Once a turn, this cam on the left of a toy robot must push a leg's peg up and then let it drop at once, so that rubber bands throw the body upward. Outward from a shoulder on the driving coupler, the leg fills 0 to 5.4 mm, with a 10 mm wide slot that the cam's drive passes and guides; the peg, 9.2 mm across, stands beyond it, 20.2 mm above the shaft's axis when released and 33.2 mm when cocked, pressing with 5.5 N, and bands start at 11.3 mm. The coupler's end is 7 mm round and 6.5 mm long, with flats 2.3 mm above and 2.9 mm ahead of the axis and a sprung barb below, 4.6 mm wide, at 4.35 to 5.65 mm; the cam's top moves forward, a child pushes it on, its outer face is on show, and 50,000 are needed a year.

The peg's two positions and its 4.6 mm radius fix the cam: 33.2 − 4.6 = 28.6 mm at the top, and a base of 15.3 mm, which leaves the released peg 0.3 mm clear. The rise takes half a turn and eases off at the end, where the bands pull hardest. Behind the nose a hollow of 5 mm radius lets the smaller peg fall free.

Acetal slides well on peg and leg, and is injection moulded. The hub is 9.6 mm across, so it guides the 10 mm slot, and it ends 0.2 mm short of the coupler's shoulder so that the barb can drop fully into its window. The socket repeats the two unlike flats with 0.1 mm a side, so the cam goes on in one position.

The plate is 3.5 mm thick. Its inner face is sunk 1.2 mm, leaving a rim and a land round the hub for the leg to slide on. The outer face has five hearts filled with small pyramids, 1 mm deep, over a 1.3 mm web that thins to 1 mm at the socket's floor.

CAD program (CadQuery, mm):

```python
"""Left cam."""

from math import asin, atan2, cos, degrees, hypot, pi, radians, sin, sqrt
import cadquery as cq

DRAFT = 0.6
LEAD_IN = 0.4
FIT = 0.1  # a side, between the socket and the coupler's end
PLAY = 0.2  # from the hub's end to the coupler's shoulder, and each side of the barb in its window
PEG_Z = 96.6
PEG_R = 4.6
CAM_Z, CAM_X, CAM_T, CAM_RIM, CAM_CORING = 63.4, 19.5, 3.5, 1.4, 1.2
CAM_RISE_FROM, CAM_RISE_TO, CAM_NOSE_AT, CAM_HOLLOW_R = 270, 90, 88.5, 5
CAM_LIFT = [0, 0.5, 1.75, 3.05, 4.35, 5.65, 6.95, 8.25, 9.55, 10.8, 11.9, 12.8, 13.3]  # every 15 degrees; it eases off as the bands tighten
CAM_TOP_R = PEG_Z - PEG_R - CAM_Z
CAM_BASE_R = CAM_TOP_R - CAM_LIFT[-1]
CAM_HUB_R, CAM_WINDOW = 4.8, 1.35
HEARTS, WAFFLE_AT, WAFFLE_DEPTH, WAFFLE_STEP = 5, (-2.3, -0.4), 1, 0.25
WAFFLE_PITCH, WAFFLE_BAR, WAFFLE_BORDER, LOBE_R, LOBE_AT = 1.45, 1, 0.7, 3.3, (10.2, 2.7)
PAD_X = 13.5
COUPLER_END = 21
DRIVE_R = 3.5
DRIVE_FLATS = (2.3, 2.9)
TONGUE_W = 4.6


def side(x):
    """The workplane across the robot at x; its axes are y and z."""
    return cq.Workplane("YZ", origin=(x, 0, 0))


def polar(r, angle, centre=(0, 0)):
    return centre[0] + r * cos(radians(angle)), centre[1] + r * sin(radians(angle))


def drive_outline(x, grow=0):
    """A coupler's end. Its two unlike flats take a cam in one position only, and not the cam of the other side"""
    r = DRIVE_R + grow
    top, ahead = (flat + grow for flat in DRIVE_FLATS)
    half_top, half_ahead = sqrt(r**2 - top**2), sqrt(r**2 - ahead**2)
    return (
        side(x)
        .moveTo(-half_top, top)
        .lineTo(half_top, top)
        .threePointArc(polar(r, -45), (-ahead, -half_ahead))
        .lineTo(-ahead, half_ahead)
        .threePointArc(polar(r, degrees(atan2(top, -ahead))), (-half_top, top))
        .close()
    )


def cam_outline(inset=0):
    """Base circle, spiral, nose, and the hollow that lets the peg fall."""
    base_r, top_r, hollow_r = CAM_BASE_R - inset, CAM_TOP_R - inset, CAM_HOLLOW_R + inset
    nose_r, step = (top_r - base_r - 2 * hollow_r) / 2, (CAM_RISE_TO - CAM_RISE_FROM) / (len(CAM_LIFT) - 1)
    rise = [polar(base_r + lift, CAM_RISE_FROM + k * step) for k, lift in enumerate(CAM_LIFT)]
    nose, hollow = polar(top_r - nose_r, CAM_NOSE_AT), polar(base_r + hollow_r, CAM_NOSE_AT)
    top, neck, foot = (polar(r, CAM_NOSE_AT) for r in (top_r, top_r - 2 * nose_r, base_r))
    return (
        side(0)
        .spline(rise, tangents=[polar(1, CAM_RISE_FROM - 90), polar(1, CAM_RISE_TO - 90)], scale=False)
        .threePointArc(polar(top_r, (CAM_RISE_TO + CAM_NOSE_AT) / 2), top)
        .threePointArc(polar(nose_r, CAM_NOSE_AT - 90, nose), neck)
        .threePointArc(polar(hollow_r, CAM_NOSE_AT + 90, hollow), foot)
        .threePointArc(polar(base_r, 0), rise[0])
        .close()
    )


def cam_coring():
    """The sunk inner face. The leg slides on the rim and on a land round the hub; the nose stays solid."""
    land = side(0).circle(CAM_HUB_R + 1.5).extrude(CAM_CORING)
    nose = side(0).moveTo(*polar(CAM_TOP_R - CAM_RIM, CAM_NOSE_AT)).circle(CAM_HOLLOW_R).extrude(CAM_CORING)
    return cam_outline(CAM_RIM).extrude(CAM_CORING).cut(land).cut(nose)


def heart_outline(grow=0):
    """One heart of the waffle, with its point toward the origin."""
    point, r = (WAFFLE_BAR / 2 - grow) / sin(pi / HEARTS), LOBE_R + grow
    reach = hypot(LOBE_AT[0] - point, LOBE_AT[1])
    angle = degrees(atan2(LOBE_AT[1], LOBE_AT[0] - point) + asin(r / reach))
    flank = polar(sqrt(reach**2 - r**2), angle, (point, 0))
    crest = polar(r, 30, LOBE_AT)
    notch = (LOBE_AT[0] + sqrt(r**2 - LOBE_AT[1] ** 2), 0)
    return (
        cq.Workplane("XY")
        .moveTo(point, 0)
        .lineTo(*flank)
        .threePointArc(crest, notch)
        .threePointArc((crest[0], -crest[1]), (flank[0], -flank[1]))
        .close()
    )


def waffle_studs():
    """The rows of pyramids in one heart, standing on z = 0."""
    heart = heart_outline().extrude(WAFFLE_DEPTH).val()
    middle = cq.Vector(0, 0, WAFFLE_DEPTH / 2)
    a, b = (cq.Vector(*polar(WAFFLE_PITCH, way * 180 / HEARTS)) for way in (1, -1))
    point = cq.Vector(WAFFLE_BAR / 2 / sin(pi / HEARTS) + 0.1, 0)
    base = [(a + b) * 0.46, (a - b) * 0.46, (a + b) * -0.46, (a - b) * -0.46]
    pyramid = (
        cq.Workplane("XY")
        .polyline([(p.x, p.y) for p in base])
        .close()
        .workplane(offset=WAFFLE_DEPTH - WAFFLE_STEP)
        .polyline([(p.x / 6, p.y / 6) for p in base])
        .close()
        .loft(ruled=True)
        .val()
    )
    spots = [point + a * (i + 0.5) + b * (j + 0.5) for i in range(9) for j in range(9)]
    return [pyramid.translate(s) for s in spots if all(heart.isInside(s + p * 1.05 + middle) for p in base)]


def cam_window(reach):
    """The window in the hub that the coupler's tongue snaps into"""
    return cq.Workplane("XY").box(CAM_WINDOW, TONGUE_W + 2 * PLAY, reach).translate((-CAM_WINDOW / 2, 0, -reach / 2))


def make_left_cam():
    """Origin: the cam shaft's axis, on the inner face of the plate, 5.7 mm outward from the coupler's shoulder.
    x runs outward, y to the robot's back, z up."""
    hub_l = CAM_X - PAD_X - 0.3 - PLAY  # it ends short of the coupler's shoulder, so that the barb drops in
    waffle = cq.Plane((CAM_T - WAFFLE_DEPTH, *WAFFLE_AT), (0, -1, 0), (1, 0, 0))
    hearts = [cq.Location(waffle) * cq.Location((0, 0, 0), (0, 0, 1), 360 * k / HEARTS) for k in range(HEARTS)]

    cam = cam_outline().extrude(CAM_T).edges("<X or >X").fillet(0.4).cut(cam_coring())
    hub = side(0).circle(CAM_HUB_R).extrude(-hub_l, taper=DRAFT).faces("<X").edges().chamfer(0.3)
    lead_in = cq.Solid.makeLoft(
        [drive_outline(-hub_l, FIT + LEAD_IN).val(), drive_outline(2 * LEAD_IN - hub_l, FIT).val()], True
    )
    socket = drive_outline(-hub_l, FIT).extrude(COUPLER_END - CAM_X + hub_l)
    cam = cam.union(hub).cut(lead_in).cut(socket).cut(cam_window(CAM_HUB_R + 1))

    border = (
        cq.Workplane(waffle)
        .workplane(offset=WAFFLE_DEPTH)
        .circle(LOBE_AT[0] + LOBE_R / 2 + 0.3)
        .extrude(-WAFFLE_STEP)
    )
    border_heart = heart_outline(WAFFLE_BORDER).extrude(WAFFLE_STEP).translate((0, 0, WAFFLE_DEPTH - WAFFLE_STEP)).val()
    for place in hearts:
        border = border.union(cq.Workplane(obj=border_heart.moved(place)))
    cam = cam.cut(border)

    heart = heart_outline().extrude(WAFFLE_DEPTH).val()
    cam = cam.cut(cq.Compound.makeCompound([heart.moved(place) for place in hearts]))
    studs = waffle_studs()
    return cam.union(cq.Compound.makeCompound([stud.moved(place) for place in hearts for stud in studs]))


result = make_left_cam()
```
